We need one pin that serves as the end stop in seven places on a tow tractor and its trolley, 140 a year.

- **Steering, three pins:** two sit in 20 H7 through holes in a 15 mm plate and may not stand above it. One sits in a blind 20 H7 hole, 14 deep, in an iron cover 35 mm below that plate. They must meet sideways with 630 N.
- **Trolley turntable, one:** in a 20.1 hole in a 10 mm plate, flush on top. An axle beam strikes it from 23 mm below the plate's underside downward. Allow 7.5 kN, from 1,300 N square across a 950 mm drawbar.
- **Door, two:** each stands on a flat wall and catches a 5 mm plate that passes 35 to 40 mm from it.
- **Hood, one:** in a 20.3 hole in a 6 mm plate, catching a 5 mm plate 10 to 15 mm behind it.

Indoor use, some damp.

The turntable sets the strength. The pin hangs 35 mm below its plate, and the beam bears on it about 28 mm down. 7.5 kN × 28.5 mm over the 785 mm³ of a 20 mm round gives about 270 MPa. S235 would yield, so the pin is S355.

One length of 45 mm suits all seven places. In the steering it stands 31 mm above the cover and hangs 30 mm below the plate, so the pins overlap by 26 mm and still clear the opposite faces by 4 and 5 mm. On the door's wall it reaches 5 mm past the catch plate.

The diameter is 20.04, which presses 0.04 tight into the H7 holes. The other four are welded, two of them in wider holes that the same pin still enters. It is turned from bar as a plain cylinder, with a 1 mm chamfer at both ends so that either end can lead.

The model, in build123d:

```python
"""Stop pin."""

from build123d import *

STOP_D = 20
STOP_L = 45


def half_section(points, plane=Plane.XZ):
    """Half the section of a round piece, from points (radius, height); a third number chamfers that corner."""
    outline = []
    for before, point, after in zip([points[-1], *points], points, [*points[1:], points[0]]):
        corner = Vector(point[:2])
        outline += [corner + (Vector(p[:2]) - corner).normalized() * point[2] for p in (before, after)] if len(point) > 2 else [corner]
    with BuildSketch(plane) as sketch:
        Polygon(*outline, align=None)
    return sketch.sketch


r = STOP_D / 2 + 0.02  # 0.04 tight in the gear cover and the drive plate; the others are welded
with BuildPart() as pin:
    revolve(half_section([(0, 0), (r, 0, 1), (r, STOP_L, 1), (0, STOP_L)]), Axis.Z)

result = pin.part
```
